Provide a flat top at the rear of a mine rover, where students tape down small trial sensors, 200 g at most. They need a clear area of at least 180 x 170 mm.

It rests on a frame 202 mm wide and 123 mm long. Four 2.9 mm screws go down through the frame's corners, 190 mm apart across the vehicle and 111 mm along it, each 6 mm in from the frame's edges. A battery stands 72 mm ahead of the front pair of screws and rises above the panel. Behind the rear pair there is 20 mm of room.

Someone will lean on it: allow 100 N at any edge. Damp, gritty air and bare hands. Five a year.

A flat area with four holes needs no more than a flat sheet. Laser cutting makes it straight from a drawing, and five a year justify nothing dearer.

The panel is 212 mm wide and 192 mm long. It runs 66 mm ahead of the front screws, which leaves 6 mm to the battery, and 15 mm behind the rear ones. The front edge therefore overhangs the frame by 60 mm, and this sets the thickness. At 2 mm, 100 N spread along that edge gives 6,000 N mm / 141 mm³ = 43 MPa and bends it by less than 1 mm near the screws, and by some 2 mm midway between them, where nothing holds the panel down behind the frame's edge. 5052-H32 yields at about 190 MPa, so it springs back.

The same 100 N on a front corner is the harder case. Only some 60 mm of the panel's width then carries the load at the frame. In a 1.5 mm sheet, 6,000 N mm / 22.5 mm³ = 267 MPa would leave the corner bent. The 2 mm sheet brings this down to 6,000 N mm / 40 mm³ = 150 MPa, and the corner springs back too.

This alloy also resists damp well. Corners are rounded to 3 mm, and the edges are deburred by tumbling because hands will meet them. Powder coat then gives a surface that wipes clean and takes tape. The four holes are 3.2 mm, and 184 mm stays clear between the screw heads.

CAD program (build123d, mm):

```python
"""Top panel. x = 0 is its middle and z = 0 its underside; y runs rearward, with the front screws at y = 330.
RISER is the frame that it rests on."""

from collections import namedtuple
from build123d import *

CLEAR = {2.2: 2.5, 2.9: 3.2}
Screw = namedtuple("Screw", "at way d length")
Z = Vector(0, 0, 1)
SIDES = (1, -1)
RISER_HALF, RISER_Y, RISER_TOP = 101, (324, 447), 185
PANEL_HALF, PANEL_Y, PANEL_T, PANEL_R = 106, (264, 456), 2, 3  # at 1.5 thick, 100 N on a front corner would leave it bent
PANEL_SCREWS = [Screw((s * (RISER_HALF - 6), y, RISER_TOP + PANEL_T), -Z, 2.9, 22) for s in SIDES for y in (RISER_Y[0] + 6, RISER_Y[1] - 6)]
ADD = Mode.ADD


def shape(corners, r=0):
    """A sketch through corners, rounded by r; a third number rounds that corner by itself."""
    turning = sum(a[0] * b[1] - a[1] * b[0] for a, b in zip(corners, [*corners[1:], corners[0]]))
    with BuildSketch() as sketch:
        Polygon(*[c[:2] for c in (corners if turning > 0 else corners[::-1])], align=None)
        for c in corners:
            if radius := (c[2] if len(c) > 2 else r):
                fillet(sketch.vertices().sort_by_distance((c[0], c[1], 0))[0], radius)
    return sketch.sketch


def oblong(us, vs, r=0):
    return shape([(us[0], vs[0]), (us[1], vs[0]), (us[1], vs[1]), (us[0], vs[1])], r)


def prism(sketch, axis, start, end, mode=ADD):
    """Extrudes a sketch along an axis. Its coordinates are (y, z), (x, z) or (x, y)."""
    low, high = sorted((start, end))
    plane = {"x": Plane.YZ.offset(low), "y": Plane.XZ.offset(-high), "z": Plane.XY.offset(low)}[axis]
    extrude([plane * face for face in sketch.faces()], high - low, dir=plane.z_dir, mode=mode)


def block(xs, ys, zs, mode=ADD, r=0):
    prism(oblong(xs, ys, r), "z", *zs, mode)


with BuildPart() as panel:
    block((-PANEL_HALF, PANEL_HALF), PANEL_Y, (0, PANEL_T), r=PANEL_R)
    with Locations(*[(*s.at[:2], PANEL_T) for s in PANEL_SCREWS]):
        Hole(CLEAR[2.9] / 2)

result = panel.part
```
